- Inner frame of a plug-in surge cartridge; 200,000 a year.
- Datum: centre of the cartridge's underside, z up.
- Sleeve pushed over it: inside 15.8×42.6, pressing down at z 37.4; end windows 5.3 wide, z 5.7 to 9.5.
- Element on the +x side: up to 34×34×3.8, centred at z 18.7, x 2.2 to 6, with 0.6 plates on both faces, cast in liquid resin. Flat tabs 7×0.6 lead to −x at (y 13.3, z 27.7) and (y −18.8, z 9.7).
- Blades 1 thick at y ±18 and a key 1.4 thick at y −11.3 or −8, all entering from −x and notched from z 0 to 6.1 to straddle the ends of their slots; 22 N pull on a blade.
- Lever, arm 5 wide, bore 3, leans 13° to +y and turns 18° towards −y about (y 2, z 4.5). Its spring pulls 4.9 N for years on a point at (y −17.4, z 32.5), x −4.5.
- Plunger from below at y 10. Bay shrouds 4 high, x −7 to −3.5, at y ±18.
- A bare braid joins lever and +y blade; hot gas from y 13, z 28 leaves at +y.
- Red marker, 7 in x by 5 in y, glued on top at y 15.5.

A steady spring load and a warm element call for a stiff plastic that creeps little, so the carrier is moulded in glass-filled PA6 V0.

A 1.2 mm web divides it. On the +x side is an open well, 5.7 mm deep, for the element and its resin. The tabs pass the web through funnels whose lips are 0.04 mm tight, so the resin stays in.

The −x side holds the mechanism. The lever turns on a 2.8 mm post and the spring hooks on a 2.6 mm peg: 4.9 N × 4.9 mm / 1.73 mm³ = 14 MPa, low enough to stand for years. Blades and key slide into slots with 0.12 mm a side at the mouth and, by the draft, 0.06 mm at the inner end, open to −x so that the core can form them and the sleeve can shut them in. Ribs keep the flexible conductor away from the other blade and tab.

Gaps in the rim let in the plunger and the shrouds, let the lever swing to its stop and let gas out at +y. A barb at each end snaps 0.7 mm into the sleeve.

CAD program (CadQuery, mm):

```python
"""Carrier."""

import cadquery as cq
from math import cos, radians, sin, tan

DRAFT = 0.5
SLOPE = tan(radians(DRAFT))
SNUG, PLAY, SLACK = 0.1, 0.15, 0.25  # clearance a side: where a cartridge is located, at moulded pieces, at stamped pieces
EDGE_R = 0.6
BARB = 0.7
SHROUD_X, SHROUD_W, SHROUD_H = (-7, -3.5), 4.4, 4  # the bay's shrouds, round each blade's outer edge
BLADE_Y = 18
BLADE_T = 1
PLUNGER_Y = 10
PLUNGER_W = 2.2
CART_W = 17.6
CART_L = 45
VENT_X, VENT_Z = (-7.4, -5.8), (25.5, 29.8)
CATCH_W = 5
CATCH_Z = (6, 9.5)
SKIN, SIDE_SKIN = 1.2, 0.9
CARRIER_X, CARRIER_H, WEB_X = 7.3, 37.4, 0.4
CARRIER_Y = CART_L / 2 - SKIN - PLAY
SLOT_X, CHEEK_H = -0.6, 6  # end of the blades' slots
KEY_YS = (-11.3, -8)
KEY_T = 1.4
ELEMENT_Z = CARRIER_H / 2
PLATE_H = 25
PLATE_T = 0.6
TAB_W = 7
TAB_Y = 13
REAR_TAB_Y, REAR_TAB_Z = -BLADE_Y - (BLADE_T + PLATE_T) / 2, ELEMENT_Z - (PLATE_H - TAB_W) / 2
TAB_GRIP = 0.04  # by which the lips of the tabs' slots are tight
PIVOT_Y, PIVOT_Z, PIVOT_D, HUB_D, LEAN, SWING = 2, 4.5, 2.8, 5, 13, 18  # the swing opens a gap of 6.9
STRIP_Z = ELEMENT_Z + (PLATE_H - TAB_W) / 2
PEG_R = 29
PEG_ANGLE = 15
PEG_D = 2.6
TRIP_SPRING = dict(wire=0.5, outer=5, active_coils=16, free_length=17, fitted_length=30, ends="hooks")  # 4.9 N set, 1.5 N tripped
HOOK_R = (PEG_D + TRIP_SPRING["wire"]) / 2  # the hooks lie round the pegs' far sides
SPRING_Y = PIVOT_Y + PEG_R * sin(radians(PEG_ANGLE)) + HOOK_R
SPRING_Z = PIVOT_Z + PEG_R * cos(radians(PEG_ANGLE))
FENCE_Y, FENCE_H, SHELF_Y = sum(KEY_YS) / 2, 19.5, 8.8  # ribs that keep the braid from the other blade and from the element's tab
MARKER = (7, 5, 0.25)
MARKER_Y = 15.5


def span(x, depth, y0, y1, z0, z1):
    """A block between limits, drafted from the plane x."""
    return (
        cq.Workplane("YZ", origin=(x, (y0 + y1) / 2, (z0 + z1) / 2))
        .rect(abs(y1 - y0), abs(z1 - z0))
        .extrude(depth, taper=DRAFT)
    )


def carrier_block(x, depth, inset=0):
    """The carrier's outline, or a room inside it, drafted from the plane x."""
    y = CARRIER_Y - inset
    top_y = y - SLOPE * CARRIER_H
    points = [(-y, inset), (y, inset), (top_y, CARRIER_H - inset), (-top_y, CARRIER_H - inset), (-y, inset)]
    profile = cq.Sketch().polygon(points).vertices().fillet(EDGE_R)
    return cq.Workplane("YZ", origin=(x, 0, 0)).placeSketch(profile).extrude(depth, taper=DRAFT)


def well():
    return carrier_block(CARRIER_X, WEB_X + SKIN - CARRIER_X, SKIN)


def tab_slot(y, z):
    """A funnel through the web, whose lips grip the electrode's tab all round and keep the resin in."""
    return (
        cq.Workplane("YZ", origin=(WEB_X, y, z))
        .rect(PLATE_T - TAB_GRIP, TAB_W - TAB_GRIP)
        .workplane(offset=SKIN)
        .rect(3 * PLATE_T, TAB_W + 2 * PLATE_T)
        .loft()
    )


depth, over = CARRIER_X + WEB_X, radians(SWING - LEAN)
lever_stop = PIVOT_Y - (CARRIER_H - PIVOT_Z) * tan(over) - HUB_D / 2 / cos(over)

carrier = carrier_block(-CARRIER_X, 2 * CARRIER_X).cut(well()).cut(carrier_block(-CARRIER_X, depth, SKIN))

pegs = (
    cq.Workplane("YZ", origin=(WEB_X, 0, 0))
    .moveTo(PIVOT_Y, PIVOT_Z)
    .circle(PIVOT_D / 2)
    .moveTo(SPRING_Y - TRIP_SPRING["fitted_length"] + HOOK_R, SPRING_Z)
    .circle(PEG_D / 2)
    .extrude(-depth, taper=DRAFT)
)
carrier = carrier.union(pegs)
for end in (-1, 1):  # cheeks that guide the blades and the key
    carrier = carrier.union(
        span(WEB_X, -depth, end * (BLADE_Y - BLADE_T / 2 - SKIN), end * (CARRIER_Y - 0.5), 0.5, CHEEK_H)
    )
carrier = (
    carrier.union(span(WEB_X, -depth, KEY_YS[0] - KEY_T / 2 - SKIN, KEY_YS[1] + KEY_T / 2 + SKIN, 0.5, CHEEK_H))
    .union(span(WEB_X, -depth, FENCE_Y - SKIN / 2, FENCE_Y + SKIN / 2, CHEEK_H - 1, FENCE_H))
    .union(span(WEB_X, -depth, SHELF_Y, CARRIER_Y - 0.8, FENCE_H - SKIN, FENCE_H))
)

# their slots, which the sleeve shuts
for y, t in [(-BLADE_Y, BLADE_T), (BLADE_Y, BLADE_T)] + [(y, KEY_T) for y in KEY_YS]:
    carrier = carrier.cut(
        span(-CARRIER_X, CARRIER_X + SLOT_X, y - t / 2 - 0.12, y + t / 2 + 0.12, -1, CHEEK_H + 1)
    )

# gaps for the plunger, and for the lever up to its stop
carrier = carrier.cut(span(-CARRIER_X, depth, PLUNGER_Y - PLUNGER_W, PLUNGER_Y + PLUNGER_W, -1, CHEEK_H)).cut(
    span(-CARRIER_X, depth, lever_stop - SLOPE * depth, MARKER_Y - MARKER[1] / 2, CARRIER_H - 2, CARRIER_H + 1)
)

# way from the fusible joint to the sleeve's vent
carrier = carrier.cut(span(-CARRIER_X, CARRIER_X + VENT_X[1], BLADE_Y, CART_L / 2, *VENT_Z))

carrier = carrier.cut(tab_slot(TAB_Y + PLATE_T / 2, STRIP_Z)).cut(tab_slot(REAR_TAB_Y, REAR_TAB_Z))

# shroud pockets
for end in (-1, 1):
    carrier = carrier.cut(
        span(
            -CARRIER_X,
            CARRIER_X + SHROUD_X[1] + 2 * SLACK,
            end * (BLADE_Y - SHROUD_W / 2 - 2 * SLACK),
            end * CART_L / 2,
            -1,
            SHROUD_H + SLACK,
        )
    )

# wedges that centre it in the sleeve's mouth
wedge_x = CART_W / 2 - SIDE_SKIN - SNUG
for end in (-1, 1):
    wedge = (
        cq.Workplane("XZ", origin=(0, end * (CARRIER_Y - 0.7), 0))
        .polyline([(CARRIER_X, 1), (wedge_x, 1), (wedge_x, 3), (CARRIER_X, CHEEK_H)])
        .close()
        .extrude(0.4, both=True)
    )
    carrier = carrier.union(wedge)

# barbs
y, z = CARRIER_Y - SLOPE * CATCH_Z[0], CATCH_Z[0]
for end in (-1, 1):
    barb = (
        cq.Workplane("YZ")
        .polyline(
            [
                (end * (y - 0.2), z),
                (end * (y + PLAY + BARB), z),
                (end * (y + PLAY + BARB), z + 1),
                (end * (y - 0.2), CATCH_Z[1]),
            ]
        )
        .close()
        .extrude(CATCH_W / 2, both=True)
    )
    carrier = carrier.union(barb)

result = carrier
```
